This is the piece that everything in a 229 g folding quadcopter mounts to. Coordinates in mm: x from the centreline, y toward the tail, z from the ground.

- Battery: 33 wide, slides in from the tail to y -19.6; z 18.85 to 39.85. Its plug stands at x ±7.6, y -24.7 to -19.9, up to z 26.1.
- Front arms: 5 mm vertical journals at (±26.5, -9.5), reaching down from z 32.5. They swing 130° from folded to open, and need a stop there. A detent leaf, a steel strip 0.5 thick and 7 high, holds each; it bears on this piece at x ±20.4, y -25.5 and 0.5, with up to 36 N in all. Folded, their 19.7 mm motor pods, centred on (±30, 54), rest against this piece. The arms' wires come down ahead of the battery and go on to the board.
- Rear arms: 5 mm journals at (±26.5, 49), z 13 to 16. Their wires come up through the journals and go on to the board.
- A landing puts 36 N sideways on each journal.
- Camera: four rubber mounts with 2.8 mm necks, 1.1 long, at x ±7.5, y -45.6 and -36.6, top of groove z 32.5. Its leads come up through the deck at (-15.7, -45.2).
- Video module: underside z 36.5, two 1.4 mm screws at (±12, -39). Its heat sink needs air from the nose.
- 1.7 mm screws: top shell (±23.5, -38) and (±12.8, 24); board, top face z 13.4 with 0.5 mm soft washers on it, (±12.8, 0) and (±7.4, 24.5); belly cover, seam z 13.2, (±13.6, -27.9) and (±12.8, 52.6).

100,000 a year. Avoid side slides.

One ABS injection moulding holds the battery bay, the nose deck and the rear hips, so the upper rear bearings and lower front bearings keep their places relative to each other. Walls are 1.1 mm.

Under the front hinges the deck is 2.2 mm thick, so 36 N on a 5 mm journal makes about 4 MPa below the bore's lead-in. Three gussets a side carry that load into the bay's wall. The front bores are 5.15 mm. Each rear journal turns in a 7.4 mm tube, ribbed to its hip.

Ramped ribs centre the battery with 0.15 mm a side, and two blocks stop it at the front. A collar round the plug takes the battery's push off the board.

All walls draft along z, so no slide is needed. The two tabs for the shell's middle screws would be undercuts; openings in the bay's floor let the mould's steel rise beneath them. The deck is 1.1 mm thick at the camera, to suit the mounts' necks.

The model, in FreeCAD:

```python
"""Chassis."""

import math
import FreeCAD as App
import Part
from FreeCAD import Vector

WALL = 1.1
LEAN = math.tan(math.radians(1))  # usual draft
LEAN_BAY = math.tan(math.radians(0.6))  # draft of the battery, its bay, ribs and bosses
PLAY = 0.15
SMALL_PILOT = 1.1
SMALL_BOSS = 3.2
BODY_PILOT, BODY_CLEAR, BODY_WELL, BODY_BOSS = 1.35, 1.9, 3.6, 3.8
SCREW_L, SMALL_SCREW_L = 5, 4
TIP_ROOM = 0.6
NEST, NEST_PLAY = 0.7, 0.1  # each boss ends in a recess of the piece that is screwed to it, which locates the two
BODY_NEST_PLAY = 0.2  # the body's bosses lie far apart, and their mouldings shrink differently
BACK_PLAN = [(22.4, -14, 0), (19.4, 32, 200), (18.3, 53.5, 0), (0, 56, 90)]
RIM_Z = 40
SKIRT_END = -23.2
NOSE_SCREW = (23.5, -38)
TAB_SCREW, TAB_Z, TAB_W = (12.8, 24), 41.5, 5.8  # reached through belly, board and empty bay
LEAD_IN = (1.4, 0.7)  # length and height of the bevels at the battery's nose and the bay's mouth
HULL_X = 18
HULL_Z = 13.2  # seam between chassis and belly cover
HULL_FRONT, HULL_TAIL = -32, 56.5
HULL_PLAN = [(21.6, HULL_FRONT, 2.4), (21.6, -27.8, 2.4), (HULL_X, -26, 1.2), (HULL_X, HULL_TAIL, 1.6)]
WALL_FRONT = -25.2  # above the deck the bay's walls begin here
BAY_FLOOR = 18.8
DECK_Z = 32.5  # floor of the nose and the shoulders
DECK_PLAN = [(0, -62.8, 118), (22.5, -60.3, 0.6), (29.6, -40.7, 100), (29.6, SKIRT_END + PLAY, 0), (31, SKIRT_END + PLAY, 0), (31, -6.8, 4), (22, 1, 1), (22, 2.8, 0.2)]
DECK_RAMP = [(-64, 40.6), (-50, DECK_Z)]
INTAKE_Y, INTAKE_SIZE = -56, (2, 7)  # slots in the ramp lead air along the heat sink and out at the shoulders
LEDGE_Y = (3.3, 34)  # closes the shell's rim along the waist
HIP_PLAN = [(15, 34.5, 0), (33, 42, 2.5), (33, 56, 2.5), (15, 56, 0)]
HIP_Z, HIP_WALL_Y = 25.3, 35
HINGE_PAD, HINGE_PAD_T = [(17.8, -25, 0), (28.8, -25, 1), (30.7, -14, 3), (30.7, -7, 3.7), (22, 0.5, 1), (17.8, 0.5, 0)], 2.2  # the deck is thicker under the front hinges
GUSSET, GUSSET_Y = [(17.8, 26), (28, 30.4), (28, 32), (17.8, 32)], (-19.5, -14, -5)
BLADE_WINDOW = (13.8, -21, -15.5)  # for the battery plug's blades: width, from, to
WIRE_WINDOW = (13.2, -30.1, -26.7)  # passes the plugs of the front arms and the nose
DECK_HOLE = (-19.2, -12.2, -47, -43.4)  # passes the camera's plugs
BAY_GUIDES, BAY_PLAY, BAY_RAMP = [(-13.6, -12.4), (26, 28.2), (46.4, 47.6)], 0.15, 5  # the middle one leads the battery past the tab's tower
BELLY_SCREWS = [(13.6, -27.9), (12.8, 52.6)]
BOARD_SCREWS = [(12.8, 0), (7.4, 24.5)]
VENT_X = (-10, -6, -2, 2, 6, 10)
PIVOT_X, FRONT_PIVOT_Y, REAR_PIVOT_Y = 26.5, -9.5, 49
FRONT_FOLD = 130
JOURNAL_BORE = 5.15
LOWER_JOURNAL = 2.2
JOURNAL_SOCKET = 7.4
WIRE_WAY = 2.6
REAR_WAY_OUT = 245
LEAF_T, LEAF_H, LEAF_SEATS, LEAF_OVER = 0.5, 7, (-16, 10), 1  # the leaf's seats lie before and behind the hinge's axis
LEAF_X = 20.4
FRONT_MOTOR = (30, 54, 37.5)
POD_D = 19.7
FRONT_ARM = [((22.3, FRONT_PIVOT_Y), (30.8, FRONT_PIVOT_Y), 33, 39.4), ((22.6, 1.8), (32.8, -2.4), 33, 39.4), ((22.8, 7.5), (33.6, 2), 33.9, 42.1), ((24.4, 50), (34.6, 50), 33.9, 42.1)]
SLEEVE_L = 3
SLEEVE_SEAT = 3.1
FRONT_SLEEVE, REAR_SLEEVE = (8.4, -28.4, BAY_FLOOR + SLEEVE_L / 2), (17.8, 44, 15.6)
TILT_Y = -45.8
DAMPERS = [(7.5, 0.2), (7.5, 9.2)]
DAMPER_NECK = 2.8
BOARD_T = 1.0
BOARD_Z = 13.4
SOFT_T = 0.5
PLUG_X, PLUG_FACES, PLUG_TOP, PLUG_PLAY = 7.6, (-24.7, -19.9), 26.1, 0.2
VIDEO_Y, VIDEO_Z, VIDEO_SIZE, VIDEO_SCREW_X = -39, 36.5, (28, 20, 0.8), 12
PACK_X = 16.5
PACK_Y = (-19.6, 63.6)

XY = App.Placement()
YZ = App.Placement(Vector(0, 0, 0), App.Rotation(Vector(0, 1, 0), Vector(0, 0, 1), Vector(1, 0, 0)))
FRONTAL = App.Placement(Vector(0, 0, 0), App.Rotation(Vector(1, 0, 0), 90))


def both(half):
    """A whole plan from its +x half."""
    return half + [(-x, y, r) for x, y, r in reversed(half) if x]


def oblong(x0, x1, y0, y1, r=0):
    return [(x0, y0, r), (x1, y0, r), (x1, y1, r), (x0, y1, r)]


def outline(corners, inset=0, z=0):
    """A closed wire through corners (x, y, radius) at height z, moved inward by inset."""
    spots = [Vector(c[0], c[1], z) for c in corners]
    hand = math.copysign(1, sum(a.cross(b).z for a, b in zip(spots, spots[1:] + spots[:1])))
    bends = []
    for k, here in enumerate(spots):
        come, go = (here - spots[k - 1]).normalize(), (spots[(k + 1) % len(spots)] - here).normalize()
        turn = math.atan2(come.cross(go).z, come.dot(go))
        left = Vector(0, 0, 1).cross(come + go).normalize()
        tip = here + left * (hand * inset / math.cos(turn / 2))
        radius = corners[k][2] if len(corners[k]) > 2 else 0
        if radius:
            radius = max(radius - inset * hand * math.copysign(1, turn), 0.15)
        run = radius * abs(math.tan(turn / 2))
        bends.append((tip - come * run, tip + left * math.copysign(radius / math.cos(turn / 2) - radius, turn), tip + go * run, radius))
    edges = []
    for bend, following in zip(bends, bends[1:] + bends[:1]):
        if bend[3]:
            edges.append(Part.Arc(*bend[:3]).toShape())
        edges.append(Part.LineSegment(bend[2], following[0]).toShape())
    return Part.Wire(edges)


def prism(corners, start, end, inset=0, lean=0, plane=XY):
    """The plan drawn from start to end along the plane's normal; it narrows toward the end by lean."""
    first = outline(corners, inset, start)
    if lean:
        solid = Part.makeLoft([first, outline(corners, inset + lean * abs(end - start), end)], True, True)
    else:
        solid = Part.Face(first).extrude(Vector(0, 0, end - start))
    solid.Placement = plane
    return solid


def across(profile, x0=-60, x1=60):
    """A side profile (y, z) drawn along x."""
    return prism(profile, x0, x1, plane=YZ)


def along(profile, y0, y1, inset=0, lean=0):
    """A front profile (x, z) drawn from y0 to y1."""
    return prism(profile, -y0, -y1, inset, lean, FRONTAL)


def peg(x, y, start, end, d, lean=0, plane=XY):
    """A round boss or hole, d across at its start, narrowing toward its end by lean."""
    base, way = Vector(x, y, start), Vector(0, 0, math.copysign(1, end - start))
    length = abs(end - start)
    if lean:
        solid = Part.makeCone(d / 2, d / 2 - lean * length, length, base, way)
    else:
        solid = Part.makeCylinder(d / 2, length, base, way)
    solid.Placement = plane.multiply(solid.Placement)
    return solid


def pilot_hole(x, y, start, end, d):
    """A drafted hole for a thread-forming screw, d across half-way down."""
    return peg(x, y, start, end, d + LEAN_BAY * abs(end - start), LEAN_BAY)


def pin(x, y, start, end, d, lean=0, lead=0.3):
    """A peg with a lead-in at its end."""
    stub = peg(x, y, start, end, d, lean)
    return stub.makeChamfer(lead, [e for e in stub.Edges if abs(e.CenterOfMass.z - end) < 0.01])


def bore(x, y, mouth, end, d, lean=0, lead=0.3):
    """A hole with a lead-in at its mouth."""
    way = math.copysign(1, end - mouth)
    return peg(x, y, mouth, end, d, lean).fuse(peg(x, y, mouth - way * 0.1, mouth + way * (lead + 0.1), d + 2 * lead + 0.2, 1))


def nest(x, y, floor, way, boss, play=NEST_PLAY):
    """The recess for the end of a screw boss; it opens upward (1) or downward (-1)."""
    return bore(x, y, floor + way * NEST, floor, boss + play, lead=0.2)


def slot(centre, angle, length, width, start, end, lean=0):
    """A bar from the centre outward."""
    place = App.Placement(Vector(centre[0], centre[1], 0), App.Rotation(Vector(0, 0, 1), angle))
    return prism(oblong(0, length, -width / 2, width / 2), start, end, 0, lean, place)


def block(x0, x1, y0, y1, z0, z1):
    (x0, x1), (y0, y1), (z0, z1) = sorted((x0, x1)), sorted((y0, y1)), sorted((z0, z1))
    return Part.makeBox(x1 - x0, y1 - y0, z1 - z0, Vector(x0, y0, z0))


def pair(*solids):
    """Features of the +x side, and their mirror images."""
    return [*solids, *(Part.Compound(s.Solids).mirror(Vector(0, 0, 0), Vector(1, 0, 0)) for s in solids)]


def cut(body, *solids):
    for solid in solids:
        body = body.cut(solid)
    return body


def join(body, *solids):
    for solid in solids:
        body = body.fuse(solid)
    return body


def leaf_seats(y, floor):
    """A wall behind the detent leaf."""
    back, lip = HULL_X - 0.6, LEAF_X + LEAF_T + 0.25
    seats = prism(oblong(back, back + WALL + 0.05, y + LEAF_SEATS[0] - 0.5, y + LEAF_SEATS[1] + 0.5), floor - 0.5, floor + LEAF_H, 0.02, LEAN_BAY)
    for seat in LEAF_SEATS:
        near, end, far = (y + seat + math.copysign(s, seat) for s in (0, LEAF_OVER + 0.1, LEAF_OVER + 1.2))
        seats = join(seats,
                     prism([(back, near), (LEAF_X, near), (LEAF_X, end), (lip + 0.4, end), (lip + 0.4, far), (back, far)], floor - 0.5, floor + LEAF_H, 0, LEAN_BAY),
                     prism(oblong(lip, lip + 0.75, *sorted((near, far))), floor - 0.5, floor + 1.5))
    return seats


def lower_bearing(y, floor):
    """The bore for an arm's lower journal."""
    return bore(PIVOT_X, y, floor, floor - LOWER_JOURNAL - 1, JOURNAL_BORE)


def upper_bearing(y, mouth, top, way_out):
    """The bore for an arm's upper journal, and the slot by which the wires leave it."""
    return [bore(PIVOT_X, y, mouth, top, JOURNAL_BORE + 0.05, LEAN_BAY, 0.4), slot((PIVOT_X, y), way_out, JOURNAL_SOCKET / 2 + 0.5, WIRE_WAY + 0.2, mouth - 1, top, LEAN_BAY)]


def hull(inset, top):
    """The chassis' wall, which opens upward."""
    return prism(both(HULL_PLAN), HULL_Z - bool(inset), top, inset + LEAN_BAY * bool(inset), -LEAN_BAY)


def hip(inset):
    top = HIP_Z - inset
    form = prism(HIP_PLAN, HULL_Z - bool(inset), top, inset, 2 * LEAN)
    return form.makeFillet(1.5 - inset, [e for e in form.Edges if e.CenterOfMass.z > top - 0.01 and e.CenterOfMass.x > HULL_X])


def under_deck(drop):
    """All that lies below the deck's top, lowered by drop."""
    return across([*((y, z - drop) for y, z in DECK_RAMP), (10, DECK_Z - drop), (10, 0), (DECK_RAMP[0][0], 0)])


def tab_window(top=TAB_Z):
    """The steel that forms the underside of a tab rises through the bay's floor."""
    x, y = TAB_SCREW
    return prism(oblong(x - TAB_W / 2 - 0.4, HULL_X - WALL + 0.05, y - TAB_W / 2 - 0.4, y + TAB_W / 2 + 0.4), BAY_FLOOR - 2, top, 0, LEAN_BAY)


def open_stop(pivot_y, stations, fold, floor, depth, height):
    """A wall against which the outer side of the opened arm bears."""
    edge = [Vector(outer[0], outer[1], 0) for _, outer, _, _ in stations]
    way = (edge[-1] - edge[0]).normalize()
    out = Vector(way.y, -way.x, 0) * math.copysign(depth, way.y)
    edge[0] = edge[0] + (edge[1] - edge[0]) * 0.35
    wall = prism([(p.x, p.y) for p in edge + [edge[-1] + out, edge[0] + out]], floor - 0.5, floor + height, -0.08, LEAN_BAY)
    return wall.rotated(Vector(PIVOT_X, pivot_y, 0), Vector(0, 0, 1), fold)


def make_chassis():
    x, y = TAB_SCREW
    wall_top = HULL_X + LEAN_BAY * (RIM_Z - HULL_Z)
    chassis = hull(0, RIM_Z)
    chassis = cut(chassis, block(-40, 40, -40, WALL_FRONT, DECK_Z, 50))  # the nose lies open above the deck
    chassis = join(chassis, prism(both(DECK_PLAN), 29, 41).common(under_deck(0)).cut(under_deck(WALL)))
    chassis = join(chassis, *pair(prism(HINGE_PAD, DECK_Z - 0.5, DECK_Z - HINGE_PAD_T, 0, 3 * LEAN)))
    chassis = join(chassis, prism(both(BACK_PLAN), RIM_Z - WALL, RIM_Z).common(block(-30, 30, *LEDGE_Y, 30, 50)))
    chassis = join(chassis, *pair(hip(0)))
    chassis = join(chassis, *pair(
        prism(oblong(17.5, wall_top + 0.1, WALL_FRONT, DECK_PLAN[-1][1] - 0.1), RIM_Z, DECK_Z - 0.5, 0, -LEAN_BAY).common(block(17.5, 30, -40, LEDGE_Y[0], 0, 50)),
        prism(oblong(17.5, wall_top + 0.05, 30, 55.6), RIM_Z, HULL_Z, 0, -LEAN_BAY).common(block(17.5, 30, HIP_WALL_Y, 70, 0, 50))))  # above deck and hips the wall's draft turns round
    chassis = join(chassis, *pair(leaf_seats(FRONT_PIVOT_Y, DECK_Z)))
    chassis = cut(chassis, hull(WALL, 50).common(block(-40, 40, -40, 70, BAY_FLOOR, 51)))  # battery bay
    chassis = cut(chassis, along(both([(HULL_X - WALL + 0.06, BAY_FLOOR, 0), (HULL_X - WALL + 0.3, 42, 0)]), 50, 60))  # its mouth at the tail
    chassis = cut(chassis, across([(HULL_TAIL - LEAD_IN[0], BAY_FLOOR + 0.05), (HULL_TAIL + 0.2, BAY_FLOOR + 0.05), (HULL_TAIL + 0.2, BAY_FLOOR - LEAD_IN[1])], -PACK_X - 0.3, PACK_X + 0.3))
    below = prism(both(HULL_PLAN), HULL_Z - 1, BAY_FLOOR - WALL, WALL - 0.06, LEAN_BAY)
    chassis = cut(chassis, below, *pair(hip(WALL).common(prism(oblong(HULL_X + 0.05, 40, 30, 60), HULL_Z - 2, HIP_Z, 0, 1.2 * LEAN))))
    _, notch_y, notch_z = REAR_SLEEVE
    chassis = cut(chassis, *pair(peg(notch_y, notch_z, 15, 20, SLEEVE_SEAT, plane=YZ), block(15, 20, notch_y - SLEEVE_SEAT / 2, notch_y + SLEEVE_SEAT / 2, HULL_Z - 1, notch_z)))  # for the rear arms' wires
    for y0, y1 in BAY_GUIDES:  # ramped ribs that centre the battery
        face, wall = PACK_X + BAY_PLAY, HULL_X - WALL / 2
        chassis = join(chassis, *pair(prism([(face, y0), (face, y1), (wall, y1 + BAY_RAMP), (wall, y0)], RIM_Z - 0.5, BAY_FLOOR - 0.5, 0, -LEAN_BAY)))
    # Tabs and towers that the top shell is screwed to
    chassis = join(chassis, *pair(
        prism(oblong(x - TAB_W / 2, HULL_X + 0.1, y - TAB_W / 2, y + TAB_W / 2), RIM_Z - 1, TAB_Z + WALL, 0, LEAN),
        peg(x, y, TAB_Z, TAB_Z + WALL + NEST, BODY_BOSS + 1.6),
        prism(oblong(HULL_X - WALL - 0.7, HULL_X - 0.3, y - TAB_W / 2 - 0.25, y + TAB_W / 2 + 0.25), BAY_FLOOR - 0.5, RIM_Z, 0, LEAN_BAY)))
    chassis = join(chassis, *pair(peg(*NOSE_SCREW, RIM_Z + NEST, DECK_Z - 0.5, BODY_WELL + 2, -LEAN_BAY)))
    chassis = cut(chassis, *pair(tab_window(), peg(x, y, 39, 45, BODY_CLEAR), peg(*NOSE_SCREW, RIM_Z - WALL, 30, BODY_WELL, -LEAN_BAY), peg(*NOSE_SCREW, 30, 45, BODY_CLEAR)))
    chassis = cut(chassis, *pair(nest(x, y, TAB_Z + WALL, 1, BODY_BOSS, BODY_NEST_PLAY), nest(*NOSE_SCREW, RIM_Z, 1, BODY_BOSS, BODY_NEST_PLAY)))
    # The front hinges' stops and bearings, the bumpers that the folded pods rest on, and the rear hinges' upper bearings
    chassis = join(chassis, *pair(open_stop(FRONT_PIVOT_Y, FRONT_ARM[:3], -FRONT_FOLD, DECK_Z, 2.4, 4.2).common(prism(both(DECK_PLAN), 29, 41, 0.05))))
    chassis = join(chassis, *pair(prism(oblong(17.6, FRONT_MOTOR[0] - POD_D / 2, FRONT_MOTOR[1] - 0.7, FRONT_MOTOR[1] + 0.7), 37, HIP_Z - 0.5, 0, -LEAN_BAY)))
    chassis = join(chassis, *pair(*(along(GUSSET, rib - 1, rib + 1).common(prism(oblong(10, 40, rib - 0.6, rib + 0.6), DECK_Z, 25, 0, LEAN_BAY)) for rib in GUSSET_Y)))
    chassis = cut(chassis, *pair(lower_bearing(FRONT_PIVOT_Y, DECK_Z)))
    pivot, mouth = (PIVOT_X, REAR_PIVOT_Y), HULL_Z + 0.1
    ribs = [slot(pivot, angle, 12, 0.8, mouth, HIP_Z - 0.5, -LEAN_BAY).common(hip(WALL / 2)).common(block(HULL_X - 0.4, 40, 30, 60, 0, 30)) for angle in (0, 90, 170)]
    chassis = join(chassis, *pair(peg(*pivot, mouth, HIP_Z - 0.5, JOURNAL_SOCKET, -LEAN_BAY), *ribs))
    chassis = cut(chassis, *pair(*upper_bearing(REAR_PIVOT_Y, mouth, HIP_Z - WALL, REAR_WAY_OUT)))
    # Bosses for the main board, the belly cover and the video module
    for spot in BOARD_SCREWS:
        chassis = join(chassis, *pair(peg(*spot, BOARD_Z + SOFT_T, BAY_FLOOR - 0.5, BODY_BOSS, -LEAN_BAY)))
        chassis = cut(chassis, *pair(pilot_hole(*spot, BOARD_Z, BOARD_Z - BOARD_T + SCREW_L + TIP_ROOM, BODY_PILOT)))
    for spot in BELLY_SCREWS:
        chassis = join(chassis, *pair(pin(*spot, BAY_FLOOR - 0.5, HULL_Z, BODY_BOSS + 0.1, LEAN_BAY, 0.2)))
        chassis = cut(chassis, *pair(pilot_hole(*spot, HULL_Z - 0.2, HULL_Z - WALL + SCREW_L + TIP_ROOM, BODY_PILOT)))
    chassis = join(chassis, *pair(peg(VIDEO_SCREW_X, VIDEO_Y, VIDEO_Z, DECK_Z - 0.5, SMALL_BOSS, -LEAN_BAY)))
    chassis = cut(chassis, *pair(peg(VIDEO_SCREW_X, VIDEO_Y, VIDEO_Z + 1, VIDEO_Z + VIDEO_SIZE[2] - SMALL_SCREW_L - TIP_ROOM, SMALL_PILOT)))
    # Ways for the battery plug, the leads and the dampers
    plug = oblong(-PLUG_X, PLUG_X, *PLUG_FACES)
    chassis = join(chassis, prism(plug, BAY_FLOOR - 0.5, PLUG_TOP, -PLUG_PLAY - WALL - 0.15, LEAN_BAY).common(block(-20, 20, -40, PLUG_FACES[1], 0, 50)))  # takes the battery's push off the board
    chassis = cut(chassis, prism(plug, BAY_FLOOR - 2, PLUG_TOP + 1, -PLUG_PLAY, -LEAN_BAY))
    for width, y0, y1 in (BLADE_WINDOW, WIRE_WINDOW):
        chassis = cut(chassis, prism(oblong(-width / 2, width / 2, y0, y1, 0.6), BAY_FLOOR - 2, BAY_FLOOR + 1))
    chassis = cut(chassis, prism(oblong(*DECK_HOLE, 1), 30, 34), *pair(*(bore(dx, TILT_Y + dy, DECK_Z - WALL, 34, DAMPER_NECK) for dx, dy in DAMPERS)))
    chassis = join(chassis, *pair(prism(oblong(12, 17.5, PACK_Y[0] - 1.3, PACK_Y[0] - 0.1), BAY_FLOOR - 0.5, BAY_FLOOR + 2.9, 0, LEAN_BAY)))  # the battery stops here
    sleeve, top = FRONT_SLEEVE[:2], BAY_FLOOR + SLEEVE_L
    chassis = join(chassis, *pair(block(sleeve[0], sleeve[0] + SLEEVE_SEAT / 2 + 0.8, HULL_FRONT + WALL / 2, PLUG_FACES[0] - 1, BAY_FLOOR - 0.5, top - 0.1)))  # open seats for the front arms' sleeves
    chassis = cut(chassis, *pair(peg(*sleeve, BAY_FLOOR - 2, top + 1, SLEEVE_SEAT), slot(sleeve, 180, 3, SLEEVE_SEAT, BAY_FLOOR - 2, top + 1)))
    width, length = INTAKE_SIZE
    for vent in VENT_X:
        chassis = cut(chassis, prism(oblong(vent - width / 2, vent + width / 2, INTAKE_Y - length / 2, INTAKE_Y + length / 2, 0.8), DECK_Z, RIM_Z))
    return chassis.removeSplitter()


result = make_chassis()
Part.show(result)
```
